This piece closes the inboard end of a wheelchair's drive motor. It holds the rotor's tail bearing and carries the parking brake.

Datum: the motor can's end face, on the rotor's axis; "outside" is away from the motor.
- Can: 77 mm outside, bore 70.05. Four M4 threads on a 42.5 mm radius, at 35, 145, 215 and 325 degrees.
- Bearing 6000 (26 x 8 mm), from 2 mm inside the face to 6 mm outside it. Its outer ring floats, and a wave washer 1.4 mm high, with a 21.4 mm bore, pushes on its back.
- The 10 mm shaft goes on into the brake.
- Brake: 76 mm flange, 11 mm outside the face; three M4 screws on a 33 mm radius, 120 degrees apart, the first at 0. It weighs 0.9 kg and holds 2 N m.
- Bearing load: about 90 N.
- The joint is sealed with liquid gasket. 6,000 a year.

The loads are small; what matters is that bearing, can and brake share one axis. A die casting in A380 gives the plate and its bosses, and only the seat, the centring ring and the holes are machined.

The plate is 4 mm thick. A ring on its inner side, 70 mm in diameter, centres it in the can's bore. A ring left as cast, at 69.9 mm, misses the common axis: it has 0.14 mm of play in the bore, and with a casting tolerance of ±0.1 mm the bearing can sit 0.12 mm off the can's axis. So the ring is cast at 70.9 mm and turned to 70 h7 in the same chucking as the seat. That leaves 0.05 to 0.08 mm of play, or at most 0.04 mm off the axis. The tool runs 0.1 mm into the plate, so that no step of the cast ring keeps the plate off the can. Four ears carry the M4 clearance holes outside the can.

The bearing's boss is 33 mm wide and rises to the brake's face at 11 mm. Its seat is bored to 26.01 mm, so the outer ring can slide under the wave washer, and ends 7.4 mm outside the face: 6 for the bearing's back and 1.4 for the washer. Beyond it a 21 mm hole passes the shaft and leaves a shoulder for the washer.

Three more bosses reach the brake's face. Their M4 threads are 9.1 mm deep, and stand over the centring ring, which gives the drill more metal to end in.

The model, in OpenSCAD:

```openscad
// End shield.

$fn = 192;

CORE_DRAFT = 2.5;
PITCH = 0.7;  // M4
TAP_DRILL = 3.3;
CLEAR = 4.5;
TAIL_SPRING = 1.4;  // a wave washer: working height
SLIP = 0.01;
STATOR_D = 70;
CAN_D = 77;
SHIELD_SCREWS = [for (a = [35, 145, 215, 325]) polar(42.5, a)];
SHIELD_T = 4;
BRAKE_FACE = 11;
BRAKE_SCREWS = [for (k = [0:2]) polar(33, 120 * k)];
TAIL_RACE = 6;  // the back of the tail bearing, on which a wave washer presses
SEAT_D = 26 + SLIP;  // 6000
SEAT_MOUTH = -2;
SEAT_FLOOR = TAIL_RACE + TAIL_SPRING;

function polar(radius, angle) = radius * [cos(angle), sin(angle)];

// A profile of [radius, z], turned about Z.
module turned(profile) {
    rotate_extrude() polygon(profile);
}

// A round boss or core pin that has this diameter at end and widens toward start.
module boss(centre, diameter, start, end, draft = CORE_DRAFT) {
    tip = diameter / 2;
    root = tip + abs(end - start) * tan(draft);
    translate([centre.x, centre.y, min(start, end)])
        cylinder(h = abs(end - start),
                 r1 = start < end ? root : tip,
                 r2 = start < end ? tip : root);
}

// A tapped M4 hole, down from its mouth at the origin.
module tapped(depth) {
    deep = depth + 2 * PITCH;
    r = TAP_DRILL / 2;
    turned([[0, 1], [2, 1], [2, -depth], [r, -depth],
            [r, -deep], [0, -deep - 0.3 * TAP_DRILL]]);
}

// The bored bearing seat, with a lead-in.
module seat() {
    r = SEAT_D / 2;
    turned([[0, SEAT_MOUTH - 1], [r + 0.4, SEAT_MOUTH - 1], [r + 0.4, SEAT_MOUTH],
            [r, SEAT_MOUTH + 0.4], [r, SEAT_FLOOR], [0, SEAT_FLOOR]]);
}

module blank_end_shield() {
    difference() {
        union() {
            boss([0, 0], CAN_D - 0.4, 0, SHIELD_T);
            for (p = SHIELD_SCREWS) boss(p, 9.4, 0, SHIELD_T);
            // spigot, with stock for turning
            turned([[30.3, 0.5], [30.5, -2], [STATOR_D / 2 + 0.4, -2], [STATOR_D / 2 + 0.47, 0.5]]);
            boss([0, 0], 33, 1, -2);
            boss([0, 0], 33, 1, BRAKE_FACE);
            for (p = BRAKE_SCREWS) boss(p, 9, 0, BRAKE_FACE);
        }
        boss([0, 0], 21, 0, BRAKE_FACE + 1);
    }
}

// What is turned off the spigot, in the seat's chucking: 70 h7, with a chamfered edge.
module spigot_stock() {
    r = STATOR_D / 2;
    turned([[r, 0.1], [r, -1.7], [r - 1.3, -3], [r + 1, -3], [r + 1, 0.1]]);
}

module end_shield() {
    difference() {
        blank_end_shield();
        seat();
        for (p = SHIELD_SCREWS)
            translate([p.x, p.y, -1]) cylinder(h = SHIELD_T + 2, d = CLEAR);
        for (p = BRAKE_SCREWS)
            translate([p.x, p.y, BRAKE_FACE]) tapped(9.1);
        spigot_stock();
    }
}

end_shield();
```
